Operators must see into a robot cell from behind without reaching in, through a rear wall that also carries a door; 12 are needed a year, for 10 to 35 °C. With x from the cabinet's left side and z from the floor, it fits between side walls at x -332 and 597 and under a roof at z 2207, closes down to z 790, but leaves a conveyor free left of x -62 up to z 975. The door leaf covers x -8 to 535 and z 872 to 2135 with 20 mm corners, and M6 screws hold its hinges at x -27.5, z 980, 1044, 1476, 1540, 1972 and 2036, its lock at x 480, z 815 and 845 (someone may pull the locked door with 300 N), and two steel stays at x 21.5 and 428.5, z 815.

The wall has to be clear and tough, so it is 8 mm polycarbonate. It is milled on a flat-bed router in one piece, and its 8 mm edges are bonded to the side walls and roof. It weighs about 5.4 kg.

The door opening is 3 mm larger than the leaf all round, with 23 mm corners to keep that gap even. It leaves 59 mm of sheet beside the lock side and 79 mm below. At the left the lower edge steps up to z 985, which clears the conveyor by 10 mm. The step's inner corner has a 10 mm radius, which ends at z 975, where the conveyor's space begins. A 20 mm radius would leave sheet down to z 965, which at z 975 would stand 2.7 mm into that space.

All ten holes are 8 mm for M6 screws. Between the stays, 407 mm apart, the sheet grows about 0.5 mm more than steel over 25 °C, and each hole has 1 mm of play all round. The step's corners are rounded, so no crack starts there: the outer one has a 20 mm radius, and the inner one's 10 mm is still more than the sheet's thickness, and round enough for that.

CAD program (CadQuery, mm):

```python
"""Guard back, drawn lying flat: x is as in the brief, y is the height above the floor, and z runs from the outer face into the cell."""

import cadquery as cq

TUBE = 40
PANEL = 1.5
CAB_L = 1300
DECK = 790
TOWER_W = 450
INSET = PANEL + TUBE / 2
LEG_X = (INSET, TOWER_W - INSET, CAB_L - INSET)
GUARD_T = 8
GUARD_X = (-340, 605)
GUARD_TOP = 2215
GUARD_HEM = 985
PUCK_NOTCH = (-215, -62, 1258)  # x from, x to, top of the notch in the cell's front wall; this wall steps at the same x to
DOOR_X, DOOR_Z, DOOR_GAP = (-8, 535), (872, 2135), 3
HINGE_X = DOOR_X[0] - DOOR_GAP / 2
HINGE_Z = (1012, 1508, 2004)
HINGE_HOLES = [(18, -32), (18, 32)]
CATCH = (480, DOOR_Z[1] + 18)
LOCK = (CATCH[0], DOOR_Z[0] + 20)  # x, z of the pin that the guard lock holds; the lock is the door's lower stop too
LOCK_HOLES = [(LOCK[0], z) for z in (815, 845)]
STAY_Z = 815
STAYS = [(x, STAY_Z) for x in LEG_X[:2]]
GUARD_HOLE = 8


def door_wall(wall, holes):
    hinges = [(HINGE_X - u, z + v) for z in HINGE_Z for u, v in HINGE_HOLES]
    opening = (
        cq.Workplane("XY")
        .center(sum(DOOR_X) / 2, sum(DOOR_Z) / 2)
        .rect(DOOR_X[1] - DOOR_X[0] + 2 * DOOR_GAP, DOOR_Z[1] - DOOR_Z[0] + 2 * DOOR_GAP)
        .extrude(GUARD_T)
        .edges("|Z")
        .fillet(20 + DOOR_GAP)
    )
    return (
        wall.cut(opening)
        .faces(">Z")
        .workplane(origin=(0, 0, GUARD_T))
        .pushPoints(hinges + LOCK_HOLES + holes)
        .hole(GUARD_HOLE)
    )


left, right, top, step = GUARD_X[0] + GUARD_T, GUARD_X[1] - GUARD_T, GUARD_TOP - GUARD_T, PUCK_NOTCH[1]

# a radius over 10 in the step's inner corner would reach into the conveyor's space, which ends at z 975
wall = (
    cq.Workplane("XY")
    .polyline([(left, GUARD_HEM), (step, GUARD_HEM), (step, DECK), (right, DECK), (right, top), (left, top)])
    .close()
    .extrude(GUARD_T)
    .edges(cq.selectors.NearestToPointSelector((step, GUARD_HEM, GUARD_T / 2)))
    .fillet(10)
    .edges(cq.selectors.NearestToPointSelector((step, DECK, GUARD_T / 2)))
    .fillet(20)
)

result = door_wall(wall, STAYS)
```
